A robot arm's last joint sits in a barrel-shaped housing. This cover closes its open end and carries the hand-guiding buttons. 500 a year.

z runs along the barrel's axis toward the closed end.
- The housing's rim lies in a plane through z = 99 mm, rising 17° toward 0°. Its outside radius is 50.9 mm at the low side and 48.3 mm at the high side; continue it flush.
- A 2 mm foam gasket on the rim is to be squeezed to 1.35 mm.
- Housing screw holes for 2.5 mm thread-forming screws: z = 101 at 55° and 305°, z = 82 at 130° and 230°. Flat pads inside them lie at radius 44.1 and 45.8 mm.
- Inside: a circuit board 68 mm across, its top at z = 134.7; leads rise to about z = 160.
- Button pad: 35 mm across, four 8 mm keys on a 23 mm circle at 45°, seated at z = 167. Its board faces it at z = 162, with two 2.2 mm screws on a 41 mm circle at 90° and 270°.
- Splashes, knocks, pushing hands.

The cover needs a curved skin, inner fastenings and button holes in one piece, so it is moulded in PC-ABS, which stands knocks. The wall is 3 mm. The barrel narrows toward its end at more than 2° everywhere, so the core draws straight out.

Four tabs, 5 mm wide and thick, reach past the slanted rim into the housing and stop 0.1 mm short of its pads. The screws pull them outward against the pads, and their 2 mm pilots lie across the draw, so they need side cores or a drilling jig. Bevelled tips lead the tabs in.

Four 8.4 mm holes give the keys 0.2 mm all round. Two 5 mm posts hold the button board 5 mm under the roof, where it presses the pad's rim against the cap and keeps splashes out. The crown and one tongue down the side lie 0.8 mm lower; both open toward the end, so they need no slide. The roof is 2.2 mm thick there.

CAD program (build123d, mm):

```python
"""Button cap."""

import math
from collections import namedtuple
from types import SimpleNamespace
from build123d import *

SHOULDER_ANGLE = 42
ELBOW_ANGLE = 47
WRIST_ANGLE = 180 - SHOULDER_ANGLE - ELBOW_ANGLE  # the tool hangs plumb
SEAM = 1  # gap between two links
GEAR_EFFICIENCY = 0.8
TAP_DRILL = {2: 1.6, 2.5: 2.05, 3: 2.5, 4: 3.3, 5: 4.2, 6: 5, 8: 6.8}
DRILL_POINT = 0.3  # 118 degrees: height over diameter
HUB_SPIGOT = 3  # depth of the output hub in its flange, the base or the tool body
LIP = 2  # depth of the pilots between sensor, gear ring, motor flange and stator support
SLEEVE_WALL = 1.5
FLANGE_T = 12.5  # motor flange
WAVE_WASHER_T = 1
BOARD_T = 1.6
BRIDGE_POST = 6
BRIDGE_T = 4
BOARD_SPACER = 4
READER_T, READER_AIR = 0.9, 0.4  # encoder chip, and its gap to the ring
READ_GAP = READER_T + READER_AIR
LEAD_HOLE = 8


class Joint(SimpleNamespace):
    """One size of joint module. z runs from the housing's mouth toward the cap, x toward the neck.
    Torques in N m: gear_rated is the gear's figure at 2000 rpm, gear_mean and gear_peak are its limits of mean and repeated load, peak is the controller's limit.
    The motor gives motor_torque at motor_amps up to motor_rpm; at the axis's top speed its back-EMF is 41 V of the 48."""

    def __init__(self, **sizes):
        super().__init__(**sizes)
        self.rated = min(self.gear_mean, round(self.motor_torque * self.ratio * GEAR_EFFICIENCY))
        self.waist_d = self.sensor_bore + 2 * self.waist_wall
        self.sleeve_d = self.journal + 2 * SLEEVE_WALL
        self.z_link = -SEAM - self.link_t
        self.z_hub = -SEAM - HUB_SPIGOT
        self.z_bearing = self.seal_w + 1.5
        self.z_clamp = self.z_bearing + self.bearing_w
        self.z_shoulder = self.z_clamp + LIP + self.sensor_flange  # the cartridge seats here in the housing
        self.z_cup = self.z_ring - self.cup_depth
        self.z_pocket = round(self.z_cup - 2.4 * self.boss_m)  # the hub is hollow up to the flexspline's threads
        self.z_collar = self.z_ring + LIP  # the sensor's rim and the housing's heat collar end here
        self.z_waist = self.z_shoulder + self.waist_length / 2
        self.z_flange = self.z_ring + self.ring_w
        self.z_shaft = self.z_flange - 0.3 - LIP
        self.z_support = self.z_flange + FLANGE_T
        self.z_stack = self.z_support + self.coil_gap + self.coil_end
        self.z_end_wall = self.z_stack + self.stack + self.coil_end + 1.5
        self.z_leads = self.z_stack + self.stack + self.coil_end - LEAD_HOLE / 2 + 1.5
        self.z_brake = self.z_end_wall + self.rear_bearing[2] + WAVE_WASHER_T + 2
        self.z_reader = self.z_brake + self.post
        self.z_track = self.z_reader - READ_GAP
        self.z_output_track = self.z_reader + BOARD_T + READ_GAP
        self.z_bridge = self.z_reader + BOARD_T + BRIDGE_POST
        self.z_driver = self.z_bridge + BRIDGE_T + BOARD_SPACER


SMALL_END = dict(end="small", tube_d=10, tube_wall=0.5, tube_seal_od=14, shaft_bore=11, journal=25, shaft_seal_od=35, front_bearing_od=37, cam_pcd=19,
                 retainer_d=48, retainer_bore=33.5, retainer_pcd=41.5, retainer_m=2,
                 rear_bearing=(17, 26, 5), brake_shaft=16, flats=14, shaft_end=13.5, brake_d=42, brake_t=14, brake_pcd=34,
                 post=20, post_pcd=50, track_d=30, track_bore=13.5, tail_bearing=(12, 18, 4), pole_pairs=32, reader_d=58, driver_d=68, board_hole=10, brake_watts=5)
SIZE_17 = Joint(size=17, ratio=100, gear_rated=31, gear_mean=51, gear_peak=70, peak=50, motor_torque=0.45, motor_amps=4.4, motor_rpm=3900, brake="small", brake_torque=0.6,
                link_d=82, link_t=8, link_pcd=74, link_m=3, way_w=6, land=48, seal_od=58, seal_w=5, bearing_bore=40, bearing_od=65, bearing_w=10, roller_pcd=52, roller=3.8,
                cartridge_d=80, case_pcd=72, case_m=3, case_screws=8, hub_pcd=34, hub_m=3, hub_pocket=24, dowel=3, clamp_t=3, clamp_pcd=34, clamp_m=3, clamp_screws=12, bush_t=3,
                sensor_flange=5.5, sensor_bore=46, waist_wall=0.8, waist_length=11, sensor_rim=64,
                z_ring=44, ring_d=60, ring_w=6.5, ring_pcd=54, gear_m=3, teeth_pcd=43.18, cup_depth=21.4, boss_d=27.2, boss_t=3.6, boss_bore=12, boss_pcd=19, boss_screws=6, boss_m=5,
                support_d=72, support_pcd=65, support_m=3, stator_d=50, stack=14, coil_gap=3, coil_end=4, stator_bore=35, rotor_bore=26, stator_rim=1.6, slots=18, poles=20, **SMALL_END)
Pod = namedtuple("Pod", "joint mouth radius top crease length wall seam slant z_neck neck clock", defaults=[None])
WRIST_BARREL = dict(joint=SIZE_17, mouth=46, radius=51.5, top=30, crease=22, length=170, wall=4, seam=99, slant=17)
POD_4 = Pod(SIZE_17, 48, 55, 29, 32, 174, 4, 110, 28, 74, ((85.5, 60, 60, 2), (54, 56.5, 55, 2.25), (22, 55, 50, 2.8)), -ELBOW_ANGLE)
POD_6 = Pod(**WRIST_BARREL, z_neck=60, neck=((75, 46, 46, 2), (50, 47.5, 47, 2.25), (24, 50, 47, 2.8)), clock=-WRIST_ANGLE)
CAP_WALL, CAP_EDGE = 3, 5
GASKET_T = 2
GASKET_GAP = 1.35
CAP_SCREW_ANGLES = (55, 130, 230, 305)
CAP_SCREW_DROP = 7
TAB_W, TAB_T, TAB_PLAY, TAB_TIP, TAB_LEAD_IN = 5, 5, 0.1, 4.5, 1.5  # the cap's screw tabs
TONGUE_W, TONGUE_FLARE, TONGUE_DEPTH, CROWN = 17, 13, 0.8, 9  # sunk crown and tongues of the caps
TONGUE_L = {"small": 44, "large": 32}
KEYS = 4
KEY_D = 8
KEY_PCD = 23
KEY_POST_PCD = 41
KEY_POST_L = 5
UP = (Align.CENTER, Align.CENTER, Align.MIN)
DOWN = (Align.CENTER, Align.CENTER, Align.MAX)
Holes = namedtuple("Holes", "name places d depth thread sink reamed through cone pointed fine", defaults=(0, None, False, False, 0, False, 0))


def drill(*patterns):
    for holes in patterns:
        with Locations(*holes.places):
            if holes.sink:
                Cylinder(holes.sink[0] / 2, holes.sink[1], align=DOWN, rotation=(0, 0, 90), mode=Mode.SUBTRACT)
            if holes.cone:
                Cone(1, holes.cone / 2, holes.cone / 2 - 1, align=DOWN, rotation=(0, 0, 45), mode=Mode.SUBTRACT)
            if holes.pointed:
                with Locations((0, 0, -holes.depth)):
                    Cone(1, holes.d / 2, DRILL_POINT * (holes.d - 2), align=DOWN, mode=Mode.SUBTRACT)
            if holes.thread:
                Cylinder(holes.d / 2, holes.thread, align=DOWN, mode=Mode.SUBTRACT)
            if holes.depth > holes.thread:
                Cylinder((TAP_DRILL[holes.d] if holes.thread else holes.d) / 2, holes.depth, align=DOWN, mode=Mode.SUBTRACT)


def spaced(count, first=0):
    return [first + 360 * k / count for k in range(count)]


def circle_of(pcd, angles, z, facing=1):
    """Places on a bolt circle that face up or down the axis."""
    return [Rot(0, 0, a) * Pos(pcd / 2, 0, z) * Rot(0 if facing > 0 else 180, 0, 0) for a in angles]


def round_about(r, angles, z):
    """Places that face away from the axis."""
    return [Rot(0, 0, a) * Pos(r, 0, z) * Rot(0, 90, 0) for a in angles]


def barrel_radius(pod, z, inset=0):
    """Radius of the barrel behind its crease, or of a surface that lies inset under it."""
    run, fall = pod.length - pod.crease, pod.radius - pod.top
    t = (z - pod.crease) / run
    return pod.radius - fall * t**4 - inset * math.hypot(1, 4 * fall * t**3 / run)


def barrel_section(pod, inset=0, start=0):
    """Half section of the whole pod, or of the room that begins at z = start and lies inset under its skin."""
    first, top = max(start, pod.crease), pod.length - inset
    side = [(barrel_radius(pod, z, inset), z) for z in (first + (top - first) * k / 10 for k in range(11))]
    with BuildSketch(Plane.XZ) as section:
        with BuildLine():
            Spline(*side)
            Polyline(side[-1], (0, top), (0, start), *([] if start else [(pod.mouth, 0)]), side[0])
        make_face()
        fillet(section.vertices().sort_by_distance(side[-1])[0], max(CAP_EDGE - inset, 1.5))
    return section.sketch


def seam_plane(pod):
    return Plane(Pos(0, 0, pod.seam) * Rot(0, -pod.slant, 0))


def seam_height(pod, angle):
    z = pod.seam
    for _ in range(8):
        z = pod.seam + math.tan(math.radians(pod.slant)) * barrel_radius(pod, z) * math.cos(math.radians(angle))
    return z


def cap_screws(pod):
    """Angle and height of each cap screw, with the radii of its seat and of the pad that the cap's tab bears on."""
    spots = [(a, seam_height(pod, a)) for a in CAP_SCREW_ANGLES]
    pads = [round(barrel_radius(pod, z + 3, pod.wall) - 0.6, 1) for _, z in spots]
    return [SimpleNamespace(angle=a, z=round(z - CAP_SCREW_DROP), pad=pad, seat=round(barrel_radius(pod, z - CAP_SCREW_DROP) - 0.7, 1)) for (a, z), pad in zip(spots, pads)]


def tab_holes(pod):
    return [Holes("screw pilots", [round_about(s.pad, [s.angle], s.z)[0] for s in cap_screws(pod)], 2, TAB_T + 1, through=True)]


KEY_ANGLES, KEY_POST_ANGLES = spaced(KEYS, 45), spaced(2, 90)


def key_board_z(pod):
    return pod.length - CAP_WALL - KEY_POST_L


def key_holes(pod):
    return Holes("button holes", circle_of(KEY_PCD, KEY_ANGLES, pod.length), KEY_D + 0.4, CAP_WALL, through=True)


def tongue_outline(pod):
    """A round-ended tongue that flares into the crown; y runs along the pod."""
    crown, tip, half, wide = pod.length - CROWN, pod.length - TONGUE_L[pod.joint.end], TONGUE_W / 2, pod.radius / 2
    with BuildSketch() as tongue:
        Polygon((-half, tip), (half, tip), (half + 2, crown), (wide, crown), (wide, pod.length), (-wide, pod.length), (-wide, crown), (-half - 2, crown), align=None)
        fillet(tongue.vertices().group_by(Axis.Y)[1].sort_by(Axis.X)[1:3], TONGUE_FLARE)
        fillet(tongue.vertices().group_by(Axis.Y)[0], half)
    return tongue.sketch


def cap_skin(pod):
    """The barrel; the crown and its tongues lie a step lower."""
    tongue = tongue_outline(pod)
    with BuildPart() as skin:
        revolve(barrel_section(pod), axis=Axis.Z)
        with BuildPart(mode=Mode.SUBTRACT):
            with Locations((0, 0, pod.length - CROWN)):
                Cylinder(pod.radius, 2 * CROWN, align=UP)
            for angle in (90, 180, 270) if pod == POD_4 else (180,):
                extrude(Plane.YZ.rotated((0, 0, angle)) * tongue, amount=pod.radius + 2)
            revolve(barrel_section(pod, TONGUE_DEPTH, pod.crease), axis=Axis.Z, mode=Mode.SUBTRACT)
    return skin.part


def cap_room_section(pod):
    return barrel_section(pod, CAP_WALL, pod.crease)


def cap_fittings(pod, keys=False):
    """What stands inside a cap: four screw tabs, and on the last cap two posts for the button board."""
    with BuildPart() as rebates:
        with Locations(*[Rot(0, 0, s.angle) * Pos(s.pad - TAB_PLAY, 0, s.z) * Rot(0, 0.55, 0) for s in cap_screws(pod)]):
            Box(15, 3 * TAB_W, 40, align=(Align.MIN, Align.CENTER, Align.CENTER))
        with Locations(*[Rot(0, 0, s.angle) * Pos(s.pad - TAB_PLAY, 0, s.z - TAB_TIP + TAB_LEAD_IN) * Rot(0, 30, 0) for s in cap_screws(pod)]):
            Box(TAB_T, 2 * TAB_W, 3 * TAB_LEAD_IN, align=(Align.MIN, Align.CENTER, Align.CENTER))
        split(bisect_by=seam_plane(pod).offset(GASKET_T + 0.3), keep=Keep.BOTTOM)
    with BuildPart() as fittings:
        for s in cap_screws(pod):
            with BuildSketch(Rot(0, 0, s.angle) * Pos(s.pad - TAB_PLAY - TAB_T, 0, s.z - TAB_TIP)):
                Rectangle(14, TAB_W, align=(Align.MIN, Align.CENTER))
            extrude(amount=pod.length - s.z + 5, taper=-0.6)
        if keys:
            with Locations(*circle_of(KEY_POST_PCD, KEY_POST_ANGLES, key_board_z(pod))):
                Cone(2.4, 2.5, KEY_POST_L + 2, align=UP)
                Cone(0.9, 0.85, KEY_POST_L, align=UP, mode=Mode.SUBTRACT)
        revolve(barrel_section(pod, CAP_WALL - 1, pod.crease), axis=Axis.Z, mode=Mode.INTERSECT)
        add(rebates.part, mode=Mode.SUBTRACT)
    return fittings.part


pod = POD_6
keys = True

skin, fittings = cap_skin(pod), cap_fittings(pod, keys)
with BuildPart() as shell:
    add(skin)
    revolve(cap_room_section(pod), axis=Axis.Z, mode=Mode.SUBTRACT)
    split(bisect_by=seam_plane(pod).offset(GASKET_GAP), keep=Keep.TOP)
    add(fittings)
    drill(*tab_holes(pod), *[key_holes(pod)] * keys)

result = shell.part
```
